A pallet truck's steering handle, its hood and two lift links all hang on one cross-member at the top of the chassis. Design that member; 150 a year.

Datum: truck centreline x = 0, steering axis y = 0, rearward positive; the member's underside is z = 0.

- Handle bearing housing: axis at (0, -15), body Ø68 passing down through, flange Ø104 on top, four M6 screws on a Ø86 circle at 45°.
- Hood supports: M6 at (±315, 15) and (±315, 105).
- Slot cover supports: M6 at (±65, -45) and (±65, 110).
- Below, two steel gussets carry it: x = 262 to 270 each side, from y = 5 rearward.
- Four steel link lugs, 15 thick, join its underside at x = ±172 and ±223, y = 7 to 105. Each side's link pushes with up to 4 kN along y, 97 below the underside.
- A driver pulls with 500 N, 413 above its top.
- Room inside the hood: x ±375, narrowing from y = -125 forward to ±335 at the front; y -200 to 200.
- Indoors, dust and splashes.

Everything bolts to the top or joins the underside, so a flat plate does the job: S235, 10 mm, laser cut, drilled in a jig, welded to gussets and lugs, and powder coated.

The link load sets the thickness. 4 kN acts 102 mm below the plate's middle and twists the strip between lug and gusset with 0.41 kN m. On 130 × 10 mm that is 3T/(bt²) = 94 MPa, under S235's shear yield of about 136. Ten millimetres also gives the M6 threads a full hold.

The main strip runs from y = -5 to 125 and x = ±340, which leaves 20 and 25 mm beyond the hood screws. A nose reaches forward to y = -77, 10 mm past the bearing flange. Across its 68.5 mm hole the nose keeps about 185 mm of plate. The driver's pull, 500 N × 413 mm, gives 67 MPa there. The corners are rounded 15 and 25 mm.

CAD program (build123d, mm):

```python
"""Bridge."""

import math
from build123d import *

BRIDGE_Y = (-5, 125)
BRIDGE_Z = 897
BRIDGE_TOP = 907
HOOD_SCREWS = [(x, y) for x in (-315, 315) for y in (15, 105)]
SPINDLE_PLATE_SCREWS = [(x, y) for x in (-65, 65) for y in (-45, 110)]
TILLER_Y = -15
TILLER_PCD = 86
Z = Vector(0, 0, 1)
CUT = Mode.SUBTRACT


def polar(r, angle, about=(0, 0)):
    return about[0] + r * math.cos(math.radians(angle)), about[1] + r * math.sin(math.radians(angle))


def circle(pcd, count, start=0, about=(0, 0)):
    return [polar(pcd / 2, start + 360 * k / count, about) for k in range(count)]


def outline(points, plane=Plane.XY):
    """A polygon; a third number rounds that corner."""
    with BuildSketch(plane) as sketch:
        flat = [p[:2] for p in points]
        clockwise = sum((b[0] - a[0]) * (b[1] + a[1]) for a, b in zip(flat, flat[1:] + flat[:1])) > 0
        Polygon(*(flat[::-1] if clockwise else flat), align=None)
        for p in points:
            if len(p) > 2:
                fillet(sketch.vertices().sort_by_distance(p[:2])[0], p[2])
    return sketch.sketch


def rods(d, starts, way, length, mode=Mode.ADD):
    with Locations(*[Plane(start, z_dir=way) for start in starts]):
        Cylinder(d / 2, length, align=(Align.CENTER, Align.CENTER, Align.MIN), mode=mode)


def holes(d, starts, way, depth):
    rods(d, starts, way, depth, CUT)


t = BRIDGE_TOP - BRIDGE_Z
with BuildPart() as piece:
    half = [(110, TILLER_Y - 62, 25), (130, BRIDGE_Y[0], 25), (340, BRIDGE_Y[0], 15), (340, BRIDGE_Y[1], 15)]
    extrude(outline(half + [(-p[0], *p[1:]) for p in half[::-1]]), t)
    holes(68.5, [(0, TILLER_Y)], Z, t)
    holes(6, circle(TILLER_PCD, 4, 45, (0, TILLER_Y)) + HOOD_SCREWS + SPINDLE_PLATE_SCREWS, Z, t)

result = piece.part
```
